A robot's waist stop is a steel bar in the side of the base. After a crash it bends, and the fitter must be able to see that without tools. Please close the opening in front of it.

Datum: the bar's centreline at floor level, on the cover's flat seat. The opening is 68 wide from z 104 up to the base's rim at z 147, with a slot 20 wide running down from it to z 58. The seat is 96 wide and reaches from z 24 to the rim. M4 threads, 8 deep, are at ±41, z 66 and 136. A disc turns overhead at z 150. Behind the seat, the nearest screw head is 7 away.

The cover keeps fingers and dust out and carries no load. 300 a year.

The bar has to be seen in place, so the cover is clear. Polycarbonate is the choice over acrylic because it doesn't shatter when something knocks against a robot's foot.

A flat sheet of 2 mm is enough on a flat seat, and a laser cuts it without a tool, though the edges brown. It is 94 mm wide and runs from z 54 to 146. That overlaps the window by 13 mm on each side and the slot's foot by 4 mm. The top edge stays 1 mm below the rim and 4 mm below the turning disc.

The four holes are 4.5 mm, so the M4 screws don't strain the plastic at its holes when it warms up. There are 3.75 mm from each hole to the side edge. The corners are R4. The sheet is left uncoated.

The model, in FreeCAD:

```python
"""Stop cover, drawn lying flat: x runs across from the bar's centreline, and y is the brief's z, the height above the floor."""

import FreeCAD as App
import Part
from FreeCAD import Vector

CLEAR = {3: 3.4, 4: 4.5, 5: 5.5, 6: 6.6, 8: 9, 10: 11}


def grid(firsts, seconds):
    return [(a, b) for a in firsts for b in seconds]


DRUM_TOP = 147
STOP_COVER = (-47, 47, 54, DRUM_TOP - 1, 4)  # x from, x to, y from, y to, corner radius
STOP_COVER_SCREWS = grid((-41, 41), (66, 136))
LID_T = 2


def plate(outline, thickness, holes, d=CLEAR[4]):
    a0, a1, b0, b1, r = outline
    sheet = Part.makeBox(a1 - a0, b1 - b0, thickness, Vector(a0, b0, 0))
    corners = [e for e in sheet.Edges if e.BoundBox.ZLength > thickness / 2]
    sheet = sheet.makeFillet(r, corners)
    drills = [Part.makeCylinder(d / 2, thickness + 2, Vector(x, y, -1)) for x, y in holes]
    return sheet.cut(drills)


def make_stop_cover():
    return plate(STOP_COVER, LID_T, STOP_COVER_SCREWS)


result = make_stop_cover()
Part.show(result)
```
